The tip of each stacker fork is a flat plate with a distance sensor screwed beneath it. Below the plate the tip is open. We need a piece that closes it, guides the fork into a pallet and takes the knocks in place of the sensor.

Measure back from the fork's tip and down from the plate's underside. The plate is 84 mm wide at the tip, where its corners are rounded to a radius of 22 mm, and widens evenly to 180 mm at 150 back. There the fork's two side flanges begin, 180 mm over both and reaching 44 mm down. The sensor is 36 mm wide and 22 deep, from 14 to 44 mm back. It looks forward at 14 mm down, and its lead comes from behind.

The truck can push a tip against a pallet block with 2.3 kN. Nothing may hang lower than the flanges. Quantity: 300 a year.

One bent strip can continue both flanges and close the front, so there is no corner weld where the tip hits things. It is laser cut from 4.76 mm S355 and bent twice into a tapering U.

The sides follow the plate's edges, from 179 mm apart at the flanges to 86 at the front. That slant steers the fork toward the middle of the opening. The two bends have an outside radius of 20 mm, so no sharp corner catches on a pallet board.

The strip is 44 mm high and ends level with the flanges. Its front face stands 3 mm behind the plate's tip. Inside, about 6 mm remain to the sensor, so a knock on the strip goes into its welds to the plate and flanges, not into the sensor.

A 14 mm hole in the front, 14 mm below the plate, lets the sensor look out. The back stays open for the lead.

The model, in build123d:

```python
"""Fork skid. x runs forward, with the fork's tip at 1276.36; z runs up from the strip's lower edge, with the plate's underside at 44.06."""

import math
from build123d import *

T5 = 4.76
T8 = 7.94
CARRIAGE_X = 20
CARRIAGE_D = 101.6
FORK_W = 180
FORK_L = 1150
FACE_X = CARRIAGE_X + CARRIAGE_D
HEEL_X = FACE_X + T5
FORK_TIP = HEEL_X + FORK_L
FORK_NOSE = 150
FORK_NOSE_H = 52
FORK_TIP_W = 84
NOSE_ROOT, SKID_H = FORK_TIP - FORK_NOSE, FORK_NOSE_H - T8
DOWN = (Align.CENTER, Align.CENTER, Align.MAX)


def at(point, z=(0, 0, 1), x=None):
    """A place at the point, with its z (and x) along these ways."""
    return Plane(origin=point, z_dir=z, x_dir=x).location


def across(x, y=0, z=0):
    """A place at the point, with its z forward, to the fork's tip."""
    return at((x, y, z), (1, 0, 0), (0, 1, 0))


def drill(places, d, depth, above=0):
    """Holes down the z of each place, in the open part."""
    with Locations(*[p * Pos(0, 0, above) for p in places]):
        Cylinder(d / 2, depth + above, align=DOWN, mode=Mode.SUBTRACT)


def shifted(path, by):
    """A line of corners, moved to its left."""
    points = [Vector(*p) for p in path]
    lefts = [Vector(a.Y - b.Y, b.X - a.X).normalized() for a, b in zip(points, points[1:])]
    moves = [lefts[0], *((a + b) / (1 + a.dot(b)) for a, b in zip(lefts, lefts[1:])), lefts[-1]]
    return [(p.X + by * m.X, p.Y + by * m.Y) for p, m in zip(points, moves)]


def rounded(corners, radii):
    """A face inside the corners, each with its radius."""
    with BuildSketch() as face:
        Polygon(*corners, align=None)
        for corner, r in zip(corners, radii):
            if r:
                fillet(face.vertices().sort_by_distance((*corner, 0))[0], r)
    return face.sketch if face.faces()[0].normal_at().Z > 0 else Sketch([-face.faces()[0]])


def strip(path, t, radii, inset=0):
    """The section of a bent sheet. It lies left of the path, which turns left at these outside radii."""
    outer, inner = shifted(path, inset), shifted(path, inset + t)
    return rounded(outer + inner[::-1], [0, *(r - inset for r in radii), 0, 0, *(r - inset - t for r in radii[::-1]), 0])


slope = (FORK_W - FORK_TIP_W) / 2 / FORK_NOSE
root, tip = NOSE_ROOT + T5 * math.sin(math.atan(slope)), FORK_TIP - 3
wide, narrow = (FORK_W / 2 - slope * (x - NOSE_ROOT) for x in (root, tip))
with BuildPart() as skid:
    extrude(strip([(root, -wide), (tip, -narrow), (tip, narrow), (root, wide)], T5, [20, 20]), SKID_H)
    drill([across(tip, 0, SKID_H - 14)], 14, T5)

result = skid.part
```
